A person shuts a DN50 water valve with this wheel, two hands on the rim, at up to 40 N·m and no more than 300 N a hand. It fits a stem with a tapered square, 14.3 mm across at the tip and 3° a side, whose flats run straight for 25 mm. An M8 screw in the stem's end holds it, over a 28 mm washer and a 43 mm name disc, and there must be no rattle after years of use. The wheel may sweep a 220 mm circle and stand up to 39 mm above the stem's tip. Hands are often wet or gloved. Anyone must see which way opens and which way shuts: clockwise shuts. It hangs in damp chambers and gets knocked; the yearly number is 5,000.

The hand force sets the diameter. At 195 mm, hands on the middle of the rim are 173 mm apart: 40 / 0.173 = 231 N each. Ductile iron bears knocks that would crack grey iron, and sand casting suits the open, dished shape. Powder coat keeps off rust.

The hub is 24 mm high and stands 2 mm above the stem's tip, so the screw draws it onto the taper and takes up all play. Its square is milled after casting, with 5 mm holes at the corners as relief.

Four spokes, 11.5 mm thick and about 21 wide at the hub, share the torque: 10,000 / (11.5 × 21² / 6) = 12 MPa. The rim is hollow underneath, with walls of about 5 mm, which saves iron and keeps the section even. Sixteen shallow notches give wet gloves a hold. A raised double arrow points to a ring for open and, clockwise, to a disc for shut.

The model, in CadQuery:

```python
"""Handwheel. Heights are from the hub's top, which stands 2 mm above the stem's tip."""

from math import cos, radians, sin, tan
import cadquery as cq

SQUARE = 14.3
SQUARE_TAPER = 3
WHEEL_D, RIM_IN, RIM_TOP, RIM_LOW, WHEEL_PARTING = 195, 75.5, 9.5, -4, -2.5
HUB_D, HUB_H, DISH_R = 36, 24, 30
SPOKES, SPOKE_W, SPOKE_T = 4, (23, 17), 11.5
NOTCHES, NOTCH_R, NOTCH_DEPTH = 16, 6, 1.5
ARROW_R, ARROW_SPAN, ARROW_W, ARROW_H = 84, 23, 2.5, 0.8
SIGN_D, SIGN_AT = 10, 31
RIM_WALL, HUB_PROUD = 5, 2  # proud of the stem, so that the screw draws the hub onto the taper
SOCKET_R, CORNER_HOLE, CORNER_AT = 3, 5, 6.5  # reliefs for the corners of the square


def rise(run, angle):
    return run * tan(radians(angle))


def polar(radius, angle):
    return radius * cos(radians(angle)), radius * sin(radians(angle))


def outline(*points):
    return cq.Sketch().polygon([*points, points[0]])


def turned(section):
    """A body of revolution from its (radius, height) section."""
    return cq.Workplane("XZ").placeSketch(section).revolve(360, (0, 0, 0), (0, 1, 0))


def arrow():
    """The cast double arrow; its anticlockwise end points at a ring (open), its clockwise end at a disc (shut)."""
    inner, outer, end = ARROW_R - ARROW_W / 2, ARROW_R + ARROW_W / 2, ARROW_SPAN - 4
    body = (
        cq.Workplane("XY")
        .moveTo(*polar(inner, -end))
        .threePointArc((inner, 0), polar(inner, end))
        .lineTo(*polar(outer, end))
        .threePointArc((outer, 0), polar(outer, -end))
        .close()
        .extrude(ARROW_H)
    )
    for way in (1, -1):
        head = (
            cq.Workplane("XY")
            .polygon(3, 2 * 4)
            .extrude(ARROW_H)
            .rotate((0, 0, 0), (0, 0, 1), 90 * way)
            .translate((ARROW_R, 0, 0))
            .rotate((0, 0, 0), (0, 0, 1), way * (ARROW_SPAN - 3))
        )
        body = body.union(head)
    ring = cq.Workplane("XY").center(*polar(ARROW_R, SIGN_AT)).circle(SIGN_D / 2).circle(SIGN_D / 2 - 2).extrude(ARROW_H)
    disc = cq.Workplane("XY").center(*polar(ARROW_R, -SIGN_AT)).circle(SIGN_D / 2).extrude(ARROW_H)
    return body.union(ring).union(disc)


def window_cores():
    """The openings between the spokes, drafted both ways from the parting plane."""
    r, hub = WHEEL_D / 2, HUB_D / 2
    spoke = [(0, -SPOKE_W[0] / 2), (r, -SPOKE_W[1] / 2 + 1), (r, SPOKE_W[1] / 2 - 1), (0, SPOKE_W[0] / 2), (0, -SPOKE_W[0] / 2)]
    windows = cq.Sketch().circle(RIM_IN).circle(hub + 2.5, mode="s")
    for i in range(SPOKES):
        windows = windows.polygon(spoke, angle=i * 360 / SPOKES, mode="s")
    windows = windows.reset().vertices().fillet(4)

    cores = []
    for window in windows:
        wire = window.outerWire()
        wide = wire.offset2D(rise(HUB_H, 2), "intersection")[0]
        for way in (1, -1):
            core = cq.Solid.makeLoft([wire, wide.translate(cq.Vector(0, 0, way * HUB_H))], True)
            cores.append(core.translate(cq.Vector(0, 0, WHEEL_PARTING)))
    return cq.Workplane("XY").newObject(cores)


def window_top(edge):
    """The arcs of the windows' upper edges, midway between the spokes; the rest of each edge is tangent to them."""
    middle = edge.positionAt(0.5)
    return edge.BoundingBox().zmin > -0.1 and abs(abs(middle.x) - abs(middle.y)) < 0.1


def wheel_casting():
    r, hub, low = WHEEL_D / 2, HUB_D / 2, WHEEL_PARTING
    notch = turned(outline((0, RIM_LOW), (NOTCH_R + 0.2, RIM_LOW), (NOTCH_R, low), (NOTCH_R + 0.5, RIM_TOP), (0, RIM_TOP))).val()
    section = (
        outline((0, 0), (DISH_R, 0), (RIM_IN - 6, RIM_TOP), (r - 0.4, RIM_TOP), (r, low), (r - 1, RIM_LOW), (r - RIM_WALL, RIM_LOW),
                (RIM_IN - 6, low - 0.5), (DISH_R + 3, -SPOKE_T), (hub + 0.5, -SPOKE_T), (hub, -HUB_H), (0, -HUB_H))
        .vertices(cq.selectors.BoxSelector((r - 1, 0, -1), (r + 1, RIM_TOP + 1, 1)))
        .fillet(8)
        .reset()
        .vertices(cq.selectors.BoxSelector((hub + 1, -HUB_H, -1), (RIM_IN, RIM_TOP + 1, 1)))
        .fillet(30)
        .reset()
    )
    notches = (
        cq.Workplane("XY")
        .polarArray(r + NOTCH_R - NOTCH_DEPTH, 0, 360, NOTCHES)
        .eachpoint(lambda loc: notch.moved(loc))
    )
    return (
        turned(section)
        .cut(window_cores())
        .edges()
        .filter(window_top)
        .fillet(2.4)
        .cut(notches)
        .union(arrow().translate((0, 0, RIM_TOP)))
    )


def rim_channel():
    """The hollow under the rim."""
    inner, outer, roof = RIM_IN + RIM_WALL, WHEEL_D / 2 - RIM_WALL - NOTCH_DEPTH, RIM_TOP - RIM_WALL
    section = outline((inner, RIM_LOW), (outer, RIM_LOW), (outer - 0.5, roof), (inner + 0.5, roof))
    return turned(section.vertices(">Y").fillet(3).reset())


def socket_width(z):
    """Across the flats of the wheel's square, which is the stem's."""
    return SQUARE + 2 * rise(-HUB_PROUD - z, SQUARE_TAPER)


def socket_section(z):
    section = cq.Sketch().rect(socket_width(z), socket_width(z)).vertices().fillet(SOCKET_R).reset()
    return section.moved(cq.Location(cq.Vector(0, 0, z)))


socket = cq.Workplane("XY").placeSketch(socket_section(0), socket_section(-HUB_H)).loft()
corner_holes = (
    cq.Workplane("XY")
    .rarray(2 * CORNER_AT, 2 * CORNER_AT, 2, 2)
    .circle(CORNER_HOLE / 2)
    .extrude(2 * HUB_H, both=True)
)

result = wheel_casting().cut(rim_channel()).cut(socket).cut(corner_holes)
```
